This part closes the rear of a gripper and holds its air, up to 7 bar. Measure from its mouth, which butts on a 47 mm neck. The neck has a 24.97 mm spigot, 5.5 long, and three M4 threads, 9 deep, on a 36 mm circle. A 26 × 1.5 O-ring seals round the spigot.

A piston with a 25 mm nitrile packing enters from the mouth. Closed, its 9.8 mm boss must stop at 41 and its head's rear face stands at 35.5; it then moves 10 mm forward at 50 mm/s, set by a flow control in the air supply, with no cushion of its own. A spring in front of the head holds it closed with 41 N. Behind the head it carries a 20 mm magnet. Magnetic switches need T-grooves: mouth 5, inside 6.5, depth 4.5.

Each chamber needs an M5 port, for fittings with a 10 mm hexagon. The part must pass a 48 mm hole and may reach 57 mm back. We build 1,000 a year.

A blind cup needs no rear cover and no second gasket. It is turned from 6061-T6 bar and clear anodised, 47 mm across and 44 long. The floor is 3 mm thick; air at 7 bar stresses it to about 0.75 × 0.7 × 12.5²/3² = 9 MPa, and the closed piston, pushed by 7 bar and the spring from its other side, to about 20 MPa.

At the mouth, a 29 mm seat, 1.15 deep, squeezes the O-ring by 23%. A 30° cone behind it leads the packing into the bore.

Three M4 × 45 screws run through the wall from 6 mm deep counterbores and take 7 mm of thread in the neck. Two flats, 41 mm apart, bring the switch grooves nearer the magnet and still leave 3.5 mm of wall to the bore.

The ports lie 10 and 37 mm from the mouth: one opens behind the spigot, the other just behind the closed piston's head. Each has a 12 mm spot face for its fitting, and a 1.5 mm passage into the bore. The passage does not hold the piston to 50 mm/s: its air then runs at only 0.05 × 25²/1.5² = 14 m/s and loses about 0.02 bar. The flow control in the supply must set the speed.

The model, in build123d:

```python
"""Cylinder. A blind cup with its mouth at z = 0, its floor toward -z and the ports on -x."""

import math
from build123d import *

OVERALL = 97
STROKE = 10  # of the piston and of each jaw: 20 on the diameter
JAW_ANGLES = (0, 120, 240)
BORE = 25
SMALL_EDGE = 0.3
ROOT = 0.4  # radius at turned shoulders
LEAD_IN = 1  # length of the cones that a seal passes
LEAD_ANGLE = 30
LEAD_RISE = LEAD_IN * math.tan(math.radians(LEAD_ANGLE))
DRILL_POINT = 140
TAP_DRILL = {4: 3.3, 5: 4.2}
SCREW_HOLE_D = 4.5
MODULE = 1
TOOTH_PITCH = math.pi * MODULE
RACK_TEETH = 4  # along the gripper's rack, which the piston carries in front: its length sets where the piston's rod ends, but cancels out of the bore's depth
END_TOOTH = 1.2  # from the end of a rack to the middle of its first tooth
HEAD_L = 37
STEP_L = 5
NECK_D = 47
NECK_L = 10
STEP_Z = -HEAD_L - STEP_L
NECK_Z = STEP_Z - NECK_L
SHAFT_Z = -24.5
SPIGOT_L = 5.5
SPIGOT_Z = NECK_Z - SPIGOT_L
SPRING_SEAT_DEPTH = 9.5
SPRING_SEAT_Z = SPIGOT_Z + SPRING_SEAT_DEPTH
GASKET_RING = (26, 1.5)  # O-ring (bore, cord) round the spigot, squeezed between neck and cylinder
GASKET_SEAT_D, GASKET_SEAT_DEPTH = GASKET_RING[0] + 2 * GASKET_RING[1], 1.15
JAW_PROUD = 1  # keeps a top jaw off the face
RACK_Z = SHAFT_Z + END_TOOTH  # front end, closed
RACK_L = 2 * END_TOOTH + (RACK_TEETH - 1) * TOOTH_PITCH
SOCKET_DEPTH = 2.5
SPRING_FITTED = 34
ROD_END_Z = RACK_Z - RACK_L + SOCKET_DEPTH
ROD_L = ROD_END_Z - SPRING_SEAT_Z + STROKE
COLLAR_L = SPRING_FITTED - STROKE
PISTON_L = 5.5
MAGNET_T = 5
BOSS_L = MAGNET_T + 0.5
PISTON_FRONT = -ROD_L - COLLAR_L
PISTON_BACK = PISTON_FRONT - PISTON_L
PISTON_END = PISTON_BACK - BOSS_L
CYLINDER_D = NECK_D
CYLINDER_L = OVERALL - JAW_PROUD + NECK_Z
CYLINDER_FLATS = 41
SWITCH_MOUTH_W = 5  # a groove for a proximity switch in each flat
BORE_DEPTH = NECK_Z - ROD_END_Z - PISTON_END
SWITCH_W, SWITCH_DEPTH, SWITCH_LIP = 6.5, 4.5, 1
PORT_M = 5  # M5 ports for push-in fittings with a gasket under a 10 mm hexagon
PORT_Z = (-10, -37)  # the spring's side, for a breather or air that adds to the grip; the air that opens the jaws
PORT_FACE_D, PORT_FACE_DEPTH = 12, 0.8
PORT_THREAD, PORT_DRILL = 6, 7.5
PASSAGE_D = 1.5  # from each port into the bore; the supply's flow control sets the piston's speed
SCREW_CIRCLE = 36
SCREW_CBORE_D, SCREW_CBORE_DEPTH = 7.5, 6
UP = (Align.CENTER, Align.CENTER, Align.MIN)
DOWN = (Align.CENTER, Align.CENTER, Align.MAX)


def rim(part, d, z):
    """The circular edge of diameter d at height z."""
    return [e for e in part.edges().filter_by(GeomType.CIRCLE) if abs(2 * e.radius - d) < 1e-4 and abs(e.arc_center.Z - z) < 1e-4]


def point_length(d):
    """Length of a drill's point."""
    return d / 2 / math.tan(math.radians(DRILL_POINT / 2))


def drilled(*steps, flat=False):
    """A blind hole down from z = 0: (diameter, depth) for each step; steps and floor slope as a drill's point, unless they are flat."""
    outline = [(0, 0), (steps[0][0] / 2, 0)]
    for (d, depth), (below, _) in zip(steps, [*steps[1:], (0, 0)]):
        outline += [(d / 2, -depth), (below / 2, -depth - (0 if flat else point_length(d - below)))]
    with BuildPart(mode=Mode.PRIVATE) as hole:
        with BuildSketch(Plane.XZ):
            Polygon(*outline, align=None)
        revolve(axis=Axis.Z)
    return hole.part


def tapped(m, thread, drill):
    """A blind tapped hole down from z = 0."""
    return drilled((m, thread), (TAP_DRILL[m], drill))


with BuildPart() as cylinder:
    Cylinder(CYLINDER_D / 2, CYLINDER_L, align=DOWN)
    Hole(BORE / 2, BORE_DEPTH)
    Hole(GASKET_SEAT_D / 2, GASKET_SEAT_DEPTH)
    with Locations((0, 0, -GASKET_SEAT_DEPTH)):
        Cone(BORE / 2, BORE / 2 + LEAD_RISE, LEAD_IN, align=DOWN, mode=Mode.SUBTRACT)
    chamfer(rim(cylinder, CYLINDER_D, 0) + rim(cylinder, CYLINDER_D, -CYLINDER_L), SMALL_EDGE)
    fillet(rim(cylinder, BORE, -BORE_DEPTH), ROOT)
    # two flats, each with a switch groove
    with BuildSketch():
        with Locations((0, CYLINDER_FLATS / 2)):
            Rectangle(CYLINDER_D, CYLINDER_D - CYLINDER_FLATS, align=(Align.CENTER, Align.MIN))
            Rectangle(SWITCH_MOUTH_W, SWITCH_LIP, align=(Align.CENTER, Align.MAX))
            with Locations((0, -SWITCH_LIP)):
                Rectangle(SWITCH_W, SWITCH_DEPTH - SWITCH_LIP, align=(Align.CENTER, Align.MAX))
        mirror(about=Plane.XZ)
    extrude(amount=-CYLINDER_L, mode=Mode.SUBTRACT)
    # screw holes through the wall, counterbored from behind
    with Locations((0, 0, -CYLINDER_L)):
        with PolarLocations(SCREW_CIRCLE / 2, len(JAW_ANGLES)):
            Cylinder(SCREW_HOLE_D / 2, CYLINDER_L, align=UP, mode=Mode.SUBTRACT)
            Cylinder(SCREW_CBORE_D / 2, SCREW_CBORE_DEPTH, align=UP, mode=Mode.SUBTRACT)
    # spot-faced ports, each with a narrow passage into the bore
    with Locations([Pos(PORT_FACE_DEPTH - CYLINDER_D / 2, 0, z) * Rot(0, -90, 0) for z in PORT_Z]):
        Cylinder(PORT_FACE_D / 2, PORT_FACE_DEPTH, align=UP, mode=Mode.SUBTRACT)
        add(tapped(PORT_M, PORT_THREAD, PORT_DRILL), mode=Mode.SUBTRACT)
        Cylinder(PASSAGE_D / 2, CYLINDER_D / 2, align=DOWN, mode=Mode.SUBTRACT)

result = cylinder.part
```
